- Last length of a drone's right wing before its tip cap; holds the aileron's servo.
- Datum: x forward, y outboard from the centre line, z up (mm).
- Inner face y 560, glued to the previous length over half of a 6 mm rib: leading edge x -18, trailing edge x -244.5. Outer face y 840: x -40 and -232. Section 12 % thick.
- Spar: 13.9 carbon tube at x -80, z 89, fixed far inboard. It must slide here as the shell grows with heat.
- Aileron: to y 800, on a 3 mm rod at x -187. The rod and aileron come out when the cap is drawn off.
- Servo: hangs on a 52 x 56 lid under x -120, y 602; lid screws 45 x 28 apart.
- Tip cap: a 10 x 3 tab reaches 12 in at x -130, z 88, with an M2 screw from below, 7 from the joint.
- Lift at 3 g: 23 N, and 4 N from the cap.

The spar has to steady this shell without holding it lengthwise. At the outer end it passes a 12 mm long bearing with a 14.2 mm bore, which leaves 0.3 mm of play on the tube. Nothing else in the part grips it.

ASA suits the light load and the weather. The shell has a 0.9 mm skin and a 1.5 mm end rib, and is printed upright on that rib. A pierced web at x -62 and a solid one at x -179.7 join the skins, and the aileron's cove is solid behind its lips. The hinge rod's bore runs out through the end rib, so rod and cap leave together.

The servo's lid lies in a 1.2 mm recess round a 38 x 48 mm opening. One end of the opening narrows to 8 mm, and sloped ramps carry the frame and its screw bosses, so none of it needs support. The cap's tab has a slot with 0.2 mm round it, and a 4.4 mm well for the screw's head.

The part in CadQuery (millimetres):

```python
"""Right outer wing. Drawn as the left one with y outboard, then mirrored: in the result outboard is -y."""

import math
import cadquery as cq

GLUE = 0.15
FREE_FIT = 0.3
PLY = 6
ROOT_Y, CRANK_Y, CAP_Y = 88, 280, 840
SPLIT_Y = 560  # the outer wing is printed in two lengths
WING_ROWS = [(ROOT_Y, 27, -311, 84), (CRANK_Y, 4, -257, 84), (CAP_Y, -40, -232, 85.5)]  # y, leading edge, trailing edge, chord line
WING_FOIL = ((0.212, 0.255, 0.112, 0.136), (0.124, 0.081, 0.103, 0.047))  # shape weights above and below: 12 % thick, cambered
TRAILING_EDGE = 1.2  # two beads
SKIN, RIM, END_RIB = 0.9, 1.4, 1.5
OUTER_WEBS = (-62, -179.7)
WEB_HOLE_PITCH = 36
MAIN_SPAR = (-80, 89, 16)
SLIDE = 0.1
BAY_SEAT, BAY_LEDGE, BAY_BRIDGE = 1.2, 1.7, 8  # openings narrow to what the printer bridges
CAP_LOCK_AT, CAP_VENTS = (-130, 88), ((-98, 14), (-114, 13), (-146, 12), (-161, 10))  # x, z; x and diameter
TANG_W = 10
TANG_T = 3
TANG_OUT = 12
TANG_SCREW = 7
TANG_SEAT, TANG_WELL = 3.7, 4.4  # the screw head's seat over the tab's middle, and its well
AILERON_Y = (460, 800)
AILERON_X = -187
END_GAP, COVE_GAP, COVE_LIP, HINGE_ROD, HINGE_GRIP = 0.6, 0.8, 4, 3, 12
AILERON_INSET = 0.4
SERVO_BAY, SERVO_COVER, SERVO_OPENING, SERVO_COVER_SCREWS = (-120, 602), (52, 56), (38, 48), (45, 28)
PILOT = 1.7  # for 2.2 tapping screws
CLEAR = {2: 2.4, 2.5: 2.9, 3: 3.4, 4: 4.5, 5: 5.3}


def block(x, y, z):
    """A box between two values on each axis."""
    return cq.Workplane("XY", origin=(x[0], y[0], z[0])).box(x[1] - x[0], y[1] - y[0], z[1] - z[0], centered=False)


def post(d, z0, z1, places):
    return cq.Workplane("XY", origin=(0, 0, z0)).pushPoints(places).circle(d / 2).extrude(z1 - z0)


def spanwise(d, xz, y0, y1):
    return cq.Workplane("XZ", origin=(xz[0], y0, xz[1])).circle(d / 2).extrude(y0 - y1)


def about(middle, size):
    return (middle - size / 2, middle + size / 2)


def steps(start, end, count):
    return [start + (end - start) * k / count for k in range(count + 1)]


def corners(pitch):
    return [(x, y) for x in about(0, pitch[0]) for y in about(0, pitch[1])]


def ordinate(foil, side, t, chord):
    """Height of the upper (1) or lower (-1) face over the chord line, t of the chord from the nose."""
    a, b, c, d = foil[side < 0]
    shape = a * (1 - t) ** 3 + 3 * b * t * (1 - t) ** 2 + 3 * c * t * t * (1 - t) + d * t**3
    return side * (chord * math.sqrt(t) * (1 - t) * shape + t * TRAILING_EDGE / 2)


def foil_points(foil, lead, trail, z, wall=0):
    """Points (x, z) from the trailing edge over the nose and back, a wall inside the skin."""
    chord, end, points = lead - trail, 1, []
    height = lambda side, t: ordinate(foil, side, t, chord)
    while wall and height(1, end) - height(-1, end) < 2 * wall + 1:
        end -= 0.002
    skip = 0.7 if wall else 0  # the hollow's nose is blunter than the skin's
    for k in range(-12, 13):
        side, t = (1 if k < 0 else -1), end * ((abs(k) + skip) / (12 + skip)) ** 2
        slope = (height(side, t + 1e-6) - height(side, t)) / (1e-6 * chord)
        skin = wall and wall + 0.4 * (1 - 2 * t) ** 10  # a little thicker at nose and tail
        inward = skin * side / math.hypot(1, slope)
        if k:
            points.append((lead - t * chord - inward * slope, z + height(side, t) - inward))
        else:
            points.append((lead - 1.1 * skin, z + (height(1, 2 * t) + height(-1, 2 * t)) / 2))
    return points


def foil_section(foil, y, *sizes, wall=0):
    points = [cq.Vector(x, y, z) for x, z in foil_points(foil, *sizes, wall=wall)]
    skin = cq.Edge.makeSpline(points, parameters=list(range(len(points))))
    return cq.Wire.assembleEdges([skin, cq.Edge.makeLine(points[-1], points[0])])


def wing_row(y):
    a, b = WING_ROWS[:2] if y < CRANK_Y else WING_ROWS[1:]
    return [p + (q - p) * (y - a[0]) / (b[0] - a[0]) for p, q in zip(a[1:], b[1:])]


def wing_face(side, x, y):
    lead, trail, z = wing_row(y)
    return z + ordinate(WING_FOIL, side, (lead - x) / (lead - trail), lead - trail)


def wing_middle(x, y):
    return (wing_face(1, x, y) + wing_face(-1, x, y)) / 2


def wing_body(*stations):
    """A length of wing through stations of y and wall."""
    sections = [foil_section(WING_FOIL, y, *wing_row(y), wall=wall) for y, wall in stations]
    return cq.Workplane(obj=cq.Solid.makeLoft(sections, True))


def wing_skin(y0, y1):
    sections = [foil_section(WING_FOIL, y, *wing_row(y)) for y in steps(y0, y1, 8)]
    return cq.Workplane(obj=cq.Solid.makeLoft(sections))


def wing_room(closed, mouth, rib):
    """The hollow of a length of wing, from its end rib to the thickened rim of its mouth, which takes so much of a plywood rib."""
    way = math.copysign(1, mouth - closed)
    stations = [(y, SKIN) for y in steps(closed + way * END_RIB, mouth - way * (rib + 6), 8)]
    return wing_body(*stations, (mouth - way * (rib + 1), RIM), (mouth + way, RIM))


def underside(x, y):
    """A frame on the wing's lower face, z into the wing."""
    along = cq.Vector(20, 0, wing_face(-1, x + 10, y) - wing_face(-1, x - 10, y))
    across = cq.Vector(0, 20, wing_face(-1, x, y + 10) - wing_face(-1, x, y - 10))
    return cq.Location(cq.Plane((x, y, wing_face(-1, x, y)), along, along.cross(across)))


def aileron_axis(y):
    """The hinge line's point at y, and the radius of the aileron's nose there."""
    ends = [(wing_middle(AILERON_X, e), (wing_face(1, AILERON_X, e) - wing_face(-1, AILERON_X, e)) / 2 - AILERON_INSET) for e in AILERON_Y]
    z, radius = (p + (q - p) * (y - AILERON_Y[0]) / (AILERON_Y[1] - AILERON_Y[0]) for p, q in zip(*ends))
    return cq.Vector(AILERON_X, y, z), radius


DOWN = (0, 0, -1)
AFT = (-1, 0, 0)
SERVO_FRAME = underside(*SERVO_BAY)
CAP_LOCK = cq.Location(cq.Plane((CAP_LOCK_AT[0], CAP_Y, CAP_LOCK_AT[1]), AFT, DOWN))


def tang_room(y0, y1, grow):
    return block(about(0, TANG_W + 2 * grow), (y0, y1), about(0, TANG_T + 2 * grow))


def tang_seat():
    """The tab's slot and the screw's well."""
    screw = [(0, -TANG_SCREW)]
    return (
        tang_room(-TANG_OUT - 0.5, 1, 0.2)
        .union(post(TANG_WELL, TANG_SEAT, 20, screw))
        .union(post(CLEAR[2], -TANG_SEAT + 0.3, TANG_SEAT, screw))
    )


def web(x, y0, y1, pierced=True):
    """The pierced ones have pointed holes, which print without support."""
    outline = cq.Workplane("YZ", origin=(x - SKIN / 2, 0, 0)).moveTo((y0 + y1) / 2, 90).rect(y1 - y0, 60)
    for y in range(round(y0) + WEB_HOLE_PITCH, round(y1) - WEB_HOLE_PITCH // 2, WEB_HOLE_PITCH) if pierced else ():
        low, high, half = wing_face(-1, x, y), wing_face(1, x, y), WEB_HOLE_PITCH / 2 - 4
        z, point = (low + high) / 2, min((high - low) / 2 - 4, half - 2)
        outline = outline.polyline(
            [
                (y - half, z),
                (y - half + point, z - point),
                (y + half - point, z - point),
                (y + half, z),
                (y + half - point, z + point),
                (y - half + point, z + point),
            ]
        ).close()
    return outline.extrude(SKIN)


def vents(y, holes):
    """Through the end rib at y: x and diameter."""
    rib = cq.Workplane("XZ", origin=(0, y - END_RIB - 0.5, 0))
    for x, d in holes:
        rib = rib.moveTo(x, wing_middle(x, y)).circle(d / 2)
    return rib.extrude(-2 * END_RIB - 1)


def ramp(x, y, height, way=1):
    """A wedge on the plane z = 0, which falls from a height at y to nothing that much further on."""
    return (
        cq.Workplane("YZ", origin=(x[0], 0, 0))
        .polyline([(y, -1), (y + way * (height + 1), -1), (y, height)])
        .close()
        .extrude(x[1] - x[0])
    )


def bay_frame(cover, screws):
    """Leaves a frame with screw bosses standing in the hollow. Ramps carry them on the side that is printed first."""
    frame = (
        block(about(0, cover[0] + 3), (-cover[1] / 2 - 2.5, cover[1] / 2 + 1.5), (-5, BAY_SEAT + BAY_LEDGE))
        .union(ramp(about(0, cover[0] + 3), cover[1] / 2 + 1.5, BAY_SEAT + BAY_LEDGE))
        .union(post(5.6, 0, BAY_SEAT + 7.5, corners(screws)))
    )
    for x, y in corners(screws):
        frame = frame.union(ramp(about(x, 2), y + 2, BAY_SEAT + 7.4))
    return frame


def bay_opening(cover, opening, screws):
    window = (
        block(about(0, opening[0]), about(0, opening[1]), (-5, BAY_SEAT + 3))
        .edges("|Z and <Y")
        .chamfer((opening[0] - BAY_BRIDGE) / 2)
    )
    return (
        block(about(0, cover[0] + 0.8), about(0, cover[1] + 0.8), (-5, BAY_SEAT))
        .union(ramp(about(0, cover[0] + 0.8), -cover[1] / 2 - 0.4, BAY_SEAT, -1))
        .union(window)
        .union(post(PILOT, 0, BAY_SEAT + 6.5, corners(screws)))
    )


def aileron_cut_out(wing):
    y0, y1 = AILERON_Y[0] - END_GAP, AILERON_Y[1] + END_GAP
    (a, r0), (b, r1) = aileron_axis(y0), aileron_axis(y1)
    start, end = aileron_axis(AILERON_Y[0] - HINGE_GRIP - 1.2)[0], aileron_axis(CAP_Y + 1)[0]
    return (
        wing.cut(block((-300, AILERON_X + COVE_LIP), (y0, y1), (60, 120)))
        .cut(cq.Solid.makeCone(r0 + COVE_GAP, r1 + COVE_GAP, (b - a).Length, a, b - a))
        .cut(cq.Solid.makeCylinder((HINGE_ROD + GLUE) / 2, (end - start).Length, start, end - start))
    )


def make_left_outer_wing():
    spar = (*MAIN_SPAR[:2], MAIN_SPAR[2] - 2)
    room = (
        wing_room(CAP_Y, SPLIT_Y, PLY / 2)
        .cut(web(OUTER_WEBS[0], SPLIT_Y + PLY / 2 + 0.3, CAP_Y))
        .cut(web(OUTER_WEBS[1], SPLIT_Y - 2, CAP_Y, pierced=False))
        .cut(spanwise(spar[2] + 3.2, spar[:2], CAP_Y - 12, CAP_Y))
        .cut(bay_frame(SERVO_COVER, SERVO_COVER_SCREWS).val().moved(SERVO_FRAME))
        .cut(tang_room(-TANG_OUT - 2, 0, 1.5).val().moved(CAP_LOCK))
        .cut(block(about(0, TANG_WELL + 3), (-TANG_SCREW - 4, 0), (-TANG_SEAT - 1, 20)).val().moved(CAP_LOCK))
        .cut(block((-300, OUTER_WEBS[1]), (SPLIT_Y - 2, AILERON_Y[1] + 3), (60, 120)))  # the cove is solid behind its lips
        .cut(block((AILERON_X - 4, OUTER_WEBS[1]), (AILERON_Y[1], CAP_Y), (60, 120)))
    )
    wing = aileron_cut_out(wing_skin(SPLIT_Y, CAP_Y).cut(room))
    return (
        wing.cut(bay_opening(SERVO_COVER, SERVO_OPENING, SERVO_COVER_SCREWS).val().moved(SERVO_FRAME))
        .cut(spanwise(spar[2] - SLIDE + FREE_FIT, spar[:2], CAP_Y - 13, CAP_Y))
        .cut(tang_seat().val().moved(CAP_LOCK))
        .cut(vents(CAP_Y, CAP_VENTS + ((-52, 10), (-200, 3))))
    )


result = make_left_outer_wing().mirror("XZ")
```
